Background: a rubber track is tensioned by sliding its end wheel outward. The wheel's M12 axle bolt runs in a slot in an upright plate on each side. This part links the bolt to an M12 threaded rod that pushes it along.

Requirements, measured from the bolt's axis and the plate's outer face:

- Lie on the plate under the bolt's 24 mm washer, and leave room for a spanner on its 18 mm hexagon.
- Take the rod's end; the rod runs parallel to the slot, 18 mm off the plate, and is fixed for good.
- A fixed lug for the rod stands 80 mm away. The wheel moves up to 22 mm toward it, and an 11 mm nut must still fit between.
- Push: 0.8 kN while the bolt is slack. Once tight, the bolt holds the wheel by friction.
- Mud and water all year.
- 2400 a year.

The bolt and the rod lie at right angles, so the part is an L: one leg flat under the washer, one standing up to meet the rod. Laser-cut and folded 5 mm S235 gives it in one bend, and the rod welds straight into it.

The upright's outer face is 29 mm from the bolt. That leaves 24 mm inside, enough for the washer and a socket. With the wheel fully in, the face is at 51 mm, and an 11 mm nut still fits before the lug.

The push acts 15.5 mm above the flat leg's middle: 800 × 15.5 / (28 × 5² / 6) = 106 MPa in the 28 mm wide bend, and about 120 MPa beside the bolt hole, half of yield.

The bolt hole is a plain 13 mm, cut by the laser. The rod's seat is 12.2 mm and drilled after folding, so that the rod lies at the right height. The seat alone doesn't keep the rod straight: 0.2 mm of play in 5 mm of plate lets it lean 2 mm off at the lug, whose 13 mm hole allows 0.5 mm. A jig therefore holds the rod parallel to the flat leg while it is welded.

CAD program (build123d, mm):

```python
"""Tension yoke."""

from build123d import *

CLEAR = {3: 3.4, 4: 4.5, 5: 5.5, 6: 6.6, 8: 9, 10: 11, 12: 13}  # clearance holes, by thread
PLATE_T = 5
YOKE_LEG = 29
YOKE_W = 28
ROD_OFFSET = 18
LUG_H = 31
ROD_D = 12
ROD_SEAT = ROD_D + 0.2


def outline(corners, plane=Plane.XY):
    """A polygon; a corner's third number is its radius."""
    points = [c[:2] for c in corners]
    area = sum(a[0] * b[1] - a[1] * b[0] for a, b in zip(points, points[1:] + points[:1]))
    with BuildSketch(plane) as sketch:
        Polygon(*(points if area > 0 else points[::-1]), align=None)
        for corner in corners:
            if len(corner) > 2 and corner[2]:
                fillet(sketch.vertices().sort_by_distance((*corner[:2], 0))[0], corner[2])
    return sketch.sketch


def folded(path, t, r, plane):
    """The section of a bent sheet: one face follows the path, and the metal lies to its left. A corner's third number is its own inner radius."""
    ways = [(Vector(b[:2]) - Vector(a[:2])).normalized() for a, b in zip(path, path[1:])]
    near, far = [], []
    for point, before, after in zip(path, ways[:1] + ways, ways + ways[-1:]):
        turn, inner = before.cross(after).Z, point[2] if len(point) > 2 else r
        shift = Vector(-before.Y - after.Y, before.X + after.X) * (t / (1 + before.dot(after)))
        radii = (0, 0) if abs(turn) < 1e-6 else (inner + t, inner) if turn > 0 else (inner, inner + t)
        near.append((*point[:2], radii[0]))
        far.append((point[0] + shift.X, point[1] + shift.Y, radii[1]))
    return outline(near + far[::-1], plane)


def circles(centres, d, plane=Plane.XY):
    with BuildSketch(plane) as sketch:
        with Locations(*centres):
            Circle(d / 2)
    return sketch.sketch


with BuildPart() as part:
    extrude(folded([(-15, 0), (YOKE_LEG, 0), (YOKE_LEG, LUG_H)], PLATE_T, PLATE_T, Plane.XZ), YOKE_W / 2, both=True)
    extrude(circles([(0, 0)], CLEAR[12]), PLATE_T, mode=Mode.SUBTRACT)
    extrude(circles([(0, ROD_OFFSET)], ROD_SEAT, Plane.YZ.offset(YOKE_LEG)), -PLATE_T, mode=Mode.SUBTRACT)

result = part.part
```
